A damper's chromed rod has to be shielded from grit and stones, and the shield also serves as the track on which a height-setting ring turns and slides. That ring's bore is 45.8 mm. The shield hangs from the underside of a flat steel cap with an 18.5 mm square hole, through which the 13 mm rod's end is fastened. Measured down from the cap, the damper's 40 mm body begins at 72 mm when extended, and moves up to 62 mm closer. A foam stop, 34 mm across, pushes up toward the cap round the rod. We need 30,000 a year, proof against road salt.

The shield must fit between a 40 mm body and a 45.8 mm ring. At 45 mm outside with a 1 mm wall, it leaves 1.5 mm to the body and 0.4 mm to the ring, each side.

It is 82.5 mm long, so it still overlaps the extended body by about 11 mm. A drawn cup gives wall and closed end in one piece, without a seam for the ring to catch on. The blank is at least 130 mm across, 2.9 times the finished diameter. That is too much for one draw, so DC01 deep-drawing steel is drawn in three stages with an anneal.

The end's outer corner has a 4 mm radius, which leaves the inside flat to 37 mm, enough for the foam stop. Its round hole is 18.5 mm, the width of the cap's square, so one pin centres both for spot welding. Paint follows.

The part in CadQuery (millimetres):

```python
"""Dust tube. A drawn cup. Its closed end is spot welded flat under the top cap, with one pin through both holes to centre it.
Modelled upside down: z = 0 is the face against the cap, and z runs down the damper to the open mouth.
CAP_AT and DUST_AT are distances from the centre of the damper's lower eye; only their difference, the tube's length, counts here"""

import cadquery as cq

CAP_AT = 262.5
SQUARE = 18
SQUARE_PLAY = 0.5
DUST_D, DUST_WALL, DUST_AT = 45, 1, 180
DUST_RADIUS = 4  # at its closed end

result = (
    cq.Workplane("XY")
    .circle(DUST_D / 2)
    .extrude(CAP_AT - DUST_AT)
    .faces("<Z")
    .edges()
    .fillet(DUST_RADIUS)
    .faces(">Z")
    .shell(-DUST_WALL)
    .faces("<Z")
    .workplane(origin=(0, 0, 0))
    .hole(SQUARE + SQUARE_PLAY)
)
```
